Middle part of a jointed prosthetic foot: it stands on the heel and links ankle and toes. Datum: floor under the ankle pivot; x to the rear, z up, mm. Fifty a year.

- Pivots at (0, 54) and (−20, 31): two flanged bushings each, 16.2 diameter, 13 long, flanges 1.4, in forks 33.2 wide.
- Rear cushion: foot 20.4 diameter, base at (35, 21.5). The part above lifts by 6 and must not lose it.
- Upper cushion: 29 wide, on a plane 7 below a line rising 20° forward from the upper pivot, 23 to 49 along it. Two pegs 6.4 × 7, 14 apart, at 31.
- Toe cushion: presses up on a plane through the lower pivot, rising 42° forward, centred at 36.
- Stop plate: under z 20, M5 screws at x −33.5, y ±5.5.
- Cover: round heel at x 52, lip hooking on at z 28, underside z 9.
- Loads: rear 1.3 kN, upper 3.9, toe 3.4.

Most of the working faces show in side view, so this is a milled 7075-T6 plate part: outline and cross bores come from one set-up, which keeps the pivots parallel. The ends are then cut from above and below, and it is anodised.

Two flanges take 2.8 mm of the 33.2 mm fork. A body 30 mm wide leaves 0.2 mm a side. The upper boss is rounded to 12 mm about a point just under its pivot, with at least 3.5 mm of wall round the bushing; 3 mm remains under the lower bore.

The rear cushion stands in a cup 6.5 mm deep, more than the 6 mm lift, so it can't hop out. The cup's rim, at z 28, is the ledge for the cover's lip.

At push-off the upper and toe cushions press on opposite faces of the nose, which keeps its bending low. Two cross holes, 13 and 10 mm, take out weight. The sole edge has a 2 mm radius.

CAD program (OpenSCAD, mm):

```openscad
// Heel member.

$fn = 96;

ANKLE_TOP = 93;  // how far the plan is extruded up from the sole, well past the part's top
LEAD_IN = 0.5;
ANKLE_PIN = [0, 54];
TOE_PIN = [-20, 31];
HEEL_W = 30;
BUSH_D = 16;
PAD_ANGLE = 20;
PAD_LOW = -7;
PAD_PEG_AT = 31;
SEAT_ANGLE = 42;
PEG_D = 6;
PEG_HOLE = 8;
PEG_Y = 7;
HEEL_X = 35;
HEEL_TOP = 28;
REAR_D = 20;
HEEL_CUP = 6.5;
SOLE_Z = 9;
SOLE_EDGE = 2;
KEEL_Z = 20;
HEEL_REAR = 52;
CHIN_X = -39;
NOSE_X = -58;
NOSE_R = 10;
HEEL_WINDOWS = [[1, 31, 13], [16, 19, 10]];
INSERT_SCREWS = [for (y = [-5.5, 5.5]) [-33.5, y]];
M5_THREAD = 11;
M5_DRILLED = 12.4;
eps = 0.01;

// The x and z of a point on a line that rises forward from a pin.
function ahead(pin, angle, along, above) =
    [pin.x - along * cos(angle) + above * sin(angle),
     pin.y + along * sin(angle) + above * cos(angle)];

function at_pad(along, above) = ahead(ANKLE_PIN, PAD_ANGLE, along, above);
function at_bumper(along, above) = ahead(TOE_PIN, SEAT_ANGLE, along, above);

// Corners of the side view: x, z, radius
HEEL_SIDE = [
    [HEEL_REAR + 1, SOLE_Z, 0],
    [HEEL_REAR + 1, HEEL_TOP, 0],
    [12, HEEL_TOP, 7],
    [12, 83, 12],
    [each at_pad(16, PAD_LOW), 6],
    [each at_pad(52, PAD_LOW), 6],
    [each at_pad(56, -3.5), 3],
    [each at_pad(60, -3.5), 0],
    [each at_bumper(53, 0), 0],
    [each at_bumper(17, 0), 6],
    [CHIN_X, 30, 5],
    [CHIN_X, KEEL_Z, 0],
    [-8, KEEL_Z, 12],
    [8, SOLE_Z, 12]
];

function unit(v) = v / norm(v);

// The points of an arc that rounds corner p, between its neighbours.
function arc(before, p, after, r) =
    let (
        a = unit(before - p),
        b = unit(after - p),
        half = acos(a * b) / 2,
        centre = p + unit(a + b) * r / sin(half),
        start = p + a * r / tan(half) - centre,
        from = atan2(start.y, start.x),
        sweep = (cross(b, a) > 0 ? 1 : -1) * (180 - 2 * half),
        n = max(1, ceil($fn * abs(sweep) / 360))
    )
    [for (i = [0:n]) centre + r * [cos(from + sweep * i / n), sin(from + sweep * i / n)]];

// A polygon from corners [x, y, radius].
module rounded(corners) {
    n = len(corners);
    xy = [for (c = corners) [c.x, c.y]];
    polygon([
        for (k = [0:n - 1])
            each corners[k][2] > 0
                ? arc(xy[(k + n - 1) % n], xy[k], xy[(k + 1) % n], corners[k][2])
                : [xy[k]]
    ]);
}

// A drilled hole that ends in the drill's point, going down from the origin.
module blind_hole(d, depth) {
    rotate_extrude()
        polygon([[0, eps], [d / 2, eps], [d / 2, -depth], [0, -depth - d / 2 / tan(59)]]);
}

module tapped_hole(d, pitch, thread, drilled) {
    blind_hole(d - pitch, drilled);
    translate([0, 0, -thread])
        cylinder(d = d, h = thread + eps);
}

// A bore through a member from side to side, with a lead-in at both ends.
module cross_bore(at, d, width) {
    r = d / 2;
    mouth = width / 2 - LEAD_IN;
    end = width / 2 + eps;
    translate([at.x, 0, at.y])
        rotate([90, 0, 0])
            rotate_extrude()
                polygon([
                    [0, -end], [r + LEAD_IN + eps, -end], [r, -mouth],
                    [r, mouth], [r + LEAD_IN + eps, end], [0, end]
                ]);
}

// A round post on the sole, with its lower edge rounded.
module sole_post(r) {
    steps = ceil($fn / 4);
    rotate_extrude()
        polygon([
            [0, SOLE_Z],
            for (i = [0:steps])
                let (a = 90 * i / steps)
                [r - SOLE_EDGE + SOLE_EDGE * sin(a), SOLE_Z + SOLE_EDGE - SOLE_EDGE * cos(a)],
            [r, SOLE_Z + ANKLE_TOP],
            [0, SOLE_Z + ANKLE_TOP]
        ]);
}

// The member's plan, standing on the sole, with the edge that bears on the shell rounded.
module heel_on_sole() {
    hull() {
        translate([HEEL_REAR - HEEL_W / 2, 0, 0])
            sole_post(HEEL_W / 2);
        for (side = [-1, 1])
            translate([NOSE_X + NOSE_R, side * (HEEL_W / 2 - NOSE_R), 0])
                sole_post(NOSE_R);
    }
}

module peg_hole() {
    blind_hole(PEG_D, PEG_HOLE);
    translate([0, 0, -PEG_D / 2 - LEAD_IN])
        cylinder(r1 = 0, r2 = PEG_D / 2 + LEAD_IN + eps, h = PEG_D / 2 + LEAD_IN + eps);
}

PAD_SEAT = at_pad(PAD_PEG_AT, PAD_LOW);

// The ledge round the rear bumper's cup is what the shell's heel lock snaps over
difference() {
    intersection() {
        rotate([90, 0, 0])
            linear_extrude(height = 2 * HEEL_W, center = true)
                rounded(HEEL_SIDE);
        heel_on_sole();
    }

    for (b = [[each ANKLE_PIN, BUSH_D], [each TOE_PIN, BUSH_D], each HEEL_WINDOWS])
        cross_bore([b.x, b.y], b[2], HEEL_W);

    translate([HEEL_X, 0, HEEL_TOP - HEEL_CUP])
        cylinder(d = REAR_D, h = HEEL_CUP + eps);

    translate([PAD_SEAT.x, 0, PAD_SEAT.y])
        rotate([0, PAD_ANGLE, 0])
            for (y = [-PEG_Y, PEG_Y])
                translate([0, y, 0])
                    peg_hole();

    for (at = INSERT_SCREWS)
        translate([at.x, at.y, KEEL_Z])
            rotate([180, 0, 0])
                tapped_hole(5, 0.8, M5_THREAD, M5_DRILLED);
}
```
